A robot's elbow motor comes as loose stator and rotor, and needs a housing around the stator. Measure from the housing's front face, which bears on the reducer's adapter.

The adapter has an 86.01 mm spigot, 5.9 long, and a 3 mm dowel standing 4 mm out at radius 46. The stator is 90 mm across and lies from 21 to 54; its 82 mm windings reach from 12 to 63. At 74 an end shield closes the rear, with a spigot 90.07 mm across and 3 long. Four M5 tie screws on a 104 mm circle pull shield and adapter together.

The motor's connector has a 24 × 13 mm flange with two M3 screws 18 apart. It sits 63 from the front, opposite the dowel and midway between two tie screws; the leads need a 10 mm hole.

Spigots must centre without play. Reaction torque peaks at 5.3 N·m, and the stator's heat must get out. Yearly need: 300.

Heat and centring decide this part; 5.3 N·m is little. Aluminium 6061-T6 carries the stator's heat outward, and black anodising helps to radiate it. It is turned, then milled and drilled.

The outside is 98 mm, so the tie screws pass just clear of it, 0.5 mm away, and the wall needs no long holes. The rear bore is 90.06 mm: 0.06 for the stator's adhesive, and 0.01 tight on the shield's spigot. At 21 mm from the front it steps down to 86 mm. That step locates the stator, and the 86 mm bore is 0.01 tight on the adapter. The tie screws draw both pilots home.

The connector sits on a flat milled 47.5 mm from the axis, which is 24 mm wide there and so just takes the flange. The M3 threads get about 3.4 mm of wall. Opposite, a 3.1 mm hole, 5 deep, in the front face takes the dowel and clocks the connector.

The part in build123d (millimetres):

```python
"""J2 motor housing. Its front face, the brief's datum, lies at z = -16, and its rear at z = -90; the connector's flat faces +x."""

from math import hypot
from typing import NamedTuple
from build123d import *

UP = (0, 0, 1)
FORE = (1, 0, 0)
CUT = Mode.SUBTRACT
PITCH = {3: 0.5, 4: 0.7, 5: 0.8, 6: 1, 8: 1.25, 12: 1.75}
PLAY = 0.03
LEAD_IN = 0.5


class Holes(NamedTuple):
    """Like holes: their mouths, the way those face, and their sizes. A pitch makes them tapped."""
    at: list
    way: tuple
    d: float
    depth: float
    through: bool = True
    pitch: float = 0
    sink: tuple = (0, 0)
    reamed: bool = False


def tapped(m, at, way, depth, through=False, pitch=0):
    return Holes(at, way, m, depth, through, pitch or PITCH[m])


class Drive(NamedTuple):
    screw: int
    ring_d: float
    ring_pcd: float
    spline_d: float
    spline_pcd: float
    length: float
    neck: float
    cam_d: float
    adapter_d: float
    adapter_pcd: float
    stack: float


J2 = Drive(5, 142, 132, 110, 100, 42, 14, 80, 138, 126, 33)  # size 32 silk-hat unit, in oil for its 5100 rpm
ADAPTER_T = 16
HOUSING_D = 98
HOUSING_PILOT = 86
STATOR_D = 90
STACK_START, STACK_TO_SHIELD = 37, 20  # the slack of the stator's leads lies behind the end winding
STATOR_SEAT = STATOR_D + 2 * PLAY
SOCKET_Z = 11
SOCKET_FLAT = 47.5
SOCKET_FLAT_W = 16
SOCKET_SCREWS = (-9, 9)
HOUSING_DOWEL, HOUSING_DOWEL_R = (3, 8), 46


def shield_z(j):
    return -STACK_START - j.stack - STACK_TO_SHIELD


def housing_holes(j):
    z = shield_z(j) + SOCKET_Z
    return dict(leads=Holes([(SOCKET_FLAT, 0, z)], FORE, 10, 3),
                socket=tapped(3, [(SOCKET_FLAT, y, z) for y in SOCKET_SCREWS], FORE, 4, True),
                dowel=Holes([(-HOUSING_DOWEL_R, 0, -ADAPTER_T)], UP, HOUSING_DOWEL[0] + 0.1, HOUSING_DOWEL[1] / 2 + 1, False))


def chamfered(profile):
    """A profile's corners; one with a third number is chamfered by that much."""
    points = []
    for before, (r, z, *size), after in zip(profile[-1:] + profile, profile, profile[1:] + profile):
        for other in (before, after) if size else ():
            far = hypot(other[0] - r, other[1] - z)
            if size[0] < far:
                points.append((r + (other[0] - r) * size[0] / far, z + (other[1] - z) * size[0] / far))
        points += [] if size else [(r, z)]
    return points


def polygon(points, plane=Plane.XY):
    face = Face(Wire.make_polygon(points))
    return plane * (face if face.normal_at().Z > 0 else -face)


def turn(profile, mode=Mode.ADD, at=Pos()):
    """Revolves a profile of (radius, z) about the z axis of at."""
    revolve(at * polygon(chamfered(profile), Plane.XZ), Axis.Z.located(at), mode=mode)


def rectangle(x0, x1, y0, y1, r=0):
    face = polygon([(x0, y0), (x1, y0), (x1, y1), (x0, y1)])
    return face.fillet_2d(r, face.vertices()) if r else face


def centred(w, h, r=0):
    return rectangle(-w / 2, w / 2, -h / 2, h / 2, r)


def slab(face, z0, z1, mode=Mode.ADD, plane=Plane.XY, taper=0):
    extrude(plane * Pos(0, 0, z0) * face, z1 - z0, taper=taper, mode=mode)


def mouths(holes, lift=0):
    return [Location(Plane(p, z_dir=holes.way)) * Pos(0, 0, lift) for p in holes.at]


def tap_drill(holes):
    return round(holes.d - holes.pitch + 0.001, 1)


def drill(*groups):
    for h in groups:
        steps = [h.sink] * bool(h.sink[0]) + [(h.d, h.depth)]
        if not h.through and (h.pitch or h.reamed):
            steps.append((tap_drill(h), h.depth + 3 * h.pitch) if h.pitch else (h.d - 0.2, h.depth + 1))
        for d, depth in steps:
            extrude([place * Face(Wire.make_circle(d / 2)) for place in mouths(h)], -depth, mode=CUT)


def housing_profile(j):
    return [(STATOR_SEAT / 2, shield_z(j), LEAD_IN), (HOUSING_D / 2, shield_z(j), LEAD_IN), (HOUSING_D / 2, -ADAPTER_T, LEAD_IN),
            (HOUSING_PILOT / 2, -ADAPTER_T, LEAD_IN), (HOUSING_PILOT / 2, -STACK_START), (STATOR_SEAT / 2, -STACK_START)]


j = J2

with BuildPart() as housing:
    turn(housing_profile(j))
    slab(Pos(0, shield_z(j) + SOCKET_Z) * centred(HOUSING_D, SOCKET_FLAT_W), SOCKET_FLAT, HOUSING_D, CUT, Plane.YZ)
    drill(*housing_holes(j).values())

result = housing.part
```
